Two million times a year, a laboratory needs a clear, gamma-sterilised vessel for 500 mL of water-based media, marked every 50 mL from 100 mL up, with 200 mL of air above; it stands on a bench, is lifted in wet gloves, and may be 110 mm across and 163 mm high. Measured down from its rim on the neck axis, it takes a GL45 cap or filter (45 x 4 mm, one start, right hand) whose skirt reaches 23 mm, a sealing bead 40.6 mm in mean diameter at 0, and a springy plug 39.2 mm across at 5.3 mm that wants 0.2 mm of squeeze a side. It bears 80 kPa of vacuum, up to 1.5 N m of closing torque, and 35 kPa inside when warmed to 60 °C without rocking, and the maker's hollow-ware moulds have two halves and no base insert.

Vacuum decides the shape: a round wall carries it in compression, where flat sides would bend. Medical polystyrene is clear, stiff and takes gamma radiation. It is blow moulded in one piece, so no joint touches the media.

The wall is 1.8 mm and the body 99 mm across. The base rises 4.5 mm as a shallow dome inside a standing ring, so it resists vacuum and stays off the bench when pressure pushes it down. Its ramp is held to 14°, because the cavity leans 15° in the two-half mould to draw out of the push-up.

The plug needs a true seat, so the neck is bored to 38.8 mm after blowing, with a 5° lead-in 2.5 mm deep. The rim is left 1.4 mm wide for the bead.

Hollows 3 mm deep give wet fingers a ledge. They stop at two panels, where raised fields carry the tick marks.

The model, in CadQuery:

```python
"""Bottle. Heights run up from the bench under the standing ring; the rim, from which the brief measures down, is at z = 146."""

import cadquery as cq
from math import hypot, isclose, pi, radians, sqrt, tan

BODY_R, HEEL_R = 49.5, 9
WALL = 1.8  # one wall for body and base, which sees under 20 MPa of tension at full vacuum
SHOULDER_Z, SHOULDER_R = 104.5, 13  # where wall and shoulder would meet, and the blend there
NECK_Z, NECK_BLEND = 122, 7  # the blend lies under the cap
GRIP_Z, GRIP_H, GRIP_DEPTH = 77, 27, 3
GRIP_BLEND, GRIP_DRAFT = 3, 10
PANEL_W = 40  # between the grips
FIELD_W, FIELD_Z0, FIELD_Z1, FIELD_CORNER, FIELD_RELIEF = 34, 15, 85, 2, 0.2
MARKS_ML = range(100, 501, 50)
TICK_LONG, TICK_SHORT, TICK_W = 14, 8, 0.7
RING_R, RING_BLEND = 40, 3  # inner edge of the standing ring
SLANT, RAMP_DRAFT = 15, 1  # the blow mould opens at this angle to the base, and so draws out of the push-up
STEP_R, STEP_BLEND = 35, 4  # where the push-up's ramp meets its dome
STEP_Z = (RING_R - STEP_R) * tan(radians(SLANT - RAMP_DRAFT))  # a steeper ramp would lock in the mould
DOME_Z = 4.5  # the dome carries the vacuum, and stays off the bench when the closed bottle is warmed
DOME_R = (STEP_R**2 + (DOME_Z - STEP_Z) ** 2) / (2 * (DOME_Z - STEP_Z))
CENTRE_R = 24  # a round field in the dome; it and the ramp stand proud like the scale fields, and spring off the mould while warm
THREAD_D, PITCH, NECK_H = 45, 4, 24  # GL45 (DIN 168): round thread 1.4 deep, one start, right hand
TURNS = 2.5  # with the tapered start; the thread takes hold a turn before the plug enters
NECK_R, LIP_H = 21, 6  # the thread stands on a full wall, and leaves a plain lip above it
FLANK, FLANK_BLEND = 1.5, 2  # the thread's ends, eased so that they draw
BORE_D = 38.8  # the plug's seat, bored 0.2 a side out of the blown neck; behind the thread the blown wall follows the helix
MOUTH_H, MOUTH_ANGLE = 2.5, 5  # a lead-in for the plug, which also keeps off its stiff root
RIM_Z = NECK_Z + NECK_H
SEAL_Z = RIM_Z - MOUTH_H
MOUTH_D = BORE_D + 2 * MOUTH_H * tan(radians(MOUTH_ANGLE))
THREAD_Z1 = RIM_Z - LIP_H - FLANK
THREAD_Z0 = THREAD_Z1 - TURNS * PITCH

corner = cq.selectors.NearestToPointSelector


def dome_point(r, relief=0):
    """The (radius, height) point of the dome at this radius."""
    return r, DOME_Z - DOME_R + sqrt((DOME_R + relief) ** 2 - r**2)


def bottle_form():
    """The bottle's outside as one solid, without its thread and raised fields."""
    scoop_r = (GRIP_H**2 / 4 + GRIP_DEPTH**2) / (2 * GRIP_DEPTH)
    lean = tan(radians(GRIP_DRAFT))
    panel_x = PANEL_W / 2 + lean * sqrt(BODY_R**2 - PANEL_W**2 / 4)

    # The grips: a hollow all round, broken by the two panels with their drafted sides
    panels = (
        cq.Workplane("XY")
        .polyline([(panel_x, 0), (0, panel_x / lean), (-panel_x, 0), (0, -panel_x / lean)])
        .close()
        .extrude(RIM_Z)
    )
    scoop = cq.Solid.makeTorus(BODY_R - GRIP_DEPTH + scoop_r, scoop_r, cq.Vector(0, 0, GRIP_Z), cq.Vector(0, 0, 1))
    grips = (
        cq.Workplane(obj=scoop)
        .rotate((0, 0, 0), (0, 0, 1), 90)
        .cut(panels)
        .faces("%PLANE")
        .edges()
        .fillet(GRIP_BLEND)
    )

    step, ring, heel = (STEP_R, STEP_Z), (RING_R, 0), (BODY_R, 0)
    shoulder, neck = (BODY_R, SHOULDER_Z), (NECK_R, NECK_Z)
    outline = (
        cq.Workplane("XY")
        .moveTo(0, DOME_Z)
        .threePointArc(dome_point(STEP_R / 2), step)
        .lineTo(*ring)
        .lineTo(*heel)
        .lineTo(*shoulder)
        .lineTo(*neck)
        .lineTo(NECK_R, RIM_Z)
        .lineTo(0, RIM_Z)
        .close()
        .val()
    )
    profile = (
        cq.Sketch()
        .face(outline)
        .vertices(corner((*step, 0))).fillet(STEP_BLEND).reset()
        .vertices(corner((*ring, 0))).fillet(RING_BLEND).reset()
        .vertices(corner((*heel, 0))).fillet(HEEL_R).reset()
        .vertices(corner((*shoulder, 0))).fillet(SHOULDER_R).reset()
        .vertices(corner((*neck, 0))).fillet(NECK_BLEND).reset()
    )

    def is_rim(edge):
        """Whether this is a curved edge between a grip and the body."""
        p = edge.positionAt(0.5)
        return (
            edge.geomType() != "LINE"
            and isclose(hypot(p.x, p.y), BODY_R, abs_tol=0.01)
            and abs(p.z - GRIP_Z) < GRIP_H / 2 + 0.1
        )

    return (
        cq.Workplane("YZ")
        .placeSketch(profile)
        .revolve(360, (0, 0), (0, 1))
        .cut(grips)
        .edges()
        .filter(is_rim)
        .fillet(GRIP_BLEND)
    )


def bottle_room(form):
    """The room inside the blown wall, up to the rim."""
    return form.cut(form.faces(">Z").shell(-WALL))


def level(room, ml):
    """The height to which so many millilitres fill the bottle."""
    area = pi * (BODY_R - WALL) ** 2
    z = DOME_Z + 1000 * ml / area
    for _ in range(3):
        below = cq.Workplane("XY").box(3 * BODY_R, 3 * BODY_R, z, centered=(True, True, False))
        z += (1000 * ml - room.intersect(below).val().Volume()) / area
    return round(z, 1)


def bottle_outside(form, room):
    """The form with a scale engraved in a raised field on each panel, the thread, and the recess round the base's field."""
    marks = {ml: level(room, ml) for ml in MARKS_ML}
    ticks = (
        cq.Workplane("XZ")
        .pushPoints([(0, z) for ml, z in marks.items() if ml % 100 == 0])
        .rect(TICK_LONG, TICK_W)
        .pushPoints([(0, z) for ml, z in marks.items() if ml % 100])
        .rect(TICK_SHORT, TICK_W)
        .extrude(2 * BODY_R, both=True)
    )
    fields = (
        cq.Workplane("XZ", origin=(0, 0, (FIELD_Z0 + FIELD_Z1) / 2))
        .rect(FIELD_W, FIELD_Z1 - FIELD_Z0)
        .extrude(2 * BODY_R, both=True)
        .edges("|Y")
        .fillet(FIELD_CORNER)
        .cut(ticks)
        .intersect(cq.Workplane("XY").circle(BODY_R + FIELD_RELIEF).extrude(RIM_Z, both=True))
    )

    below, above = (NECK_R, THREAD_Z0 - FLANK), (NECK_R, THREAD_Z1 + FLANK)
    band = (
        cq.Sketch()
        .polygon([(0, NECK_Z), (NECK_R, NECK_Z), below, (THREAD_D / 2, THREAD_Z0), (THREAD_D / 2, THREAD_Z1), above,
                  (NECK_R, RIM_Z), (0, RIM_Z), (0, NECK_Z)])
        .vertices(corner((*below, 0))).fillet(FLANK_BLEND).reset()
        .vertices(corner((*above, 0))).fillet(FLANK_BLEND).reset()
    )
    thread = cq.Workplane("YZ").placeSketch(band).revolve(360, (0, 0), (0, 1))

    recess = (
        cq.Workplane("YZ")
        .moveTo(CENTRE_R, 0)
        .lineTo(STEP_R, 0)
        .lineTo(*dome_point(STEP_R, FIELD_RELIEF))
        .threePointArc(dome_point((STEP_R + CENTRE_R) / 2, FIELD_RELIEF), dome_point(CENTRE_R, FIELD_RELIEF))
        .close()
        .revolve(360, (0, 0), (0, 1))
    )
    return fields.union(thread).union(form).cut(recess)


form = bottle_form()
room = bottle_room(form)
outside = bottle_outside(form, room)
bore = (
    cq.Workplane("XZ")
    .polyline([(0, RIM_Z), (0, NECK_Z), (BORE_D / 2, NECK_Z), (BORE_D / 2, SEAL_Z), (MOUTH_D / 2, RIM_Z)])
    .close()
    .revolve(360, (0, 0), (0, 1))
)

result = outside.cut(room).cut(bore)
```
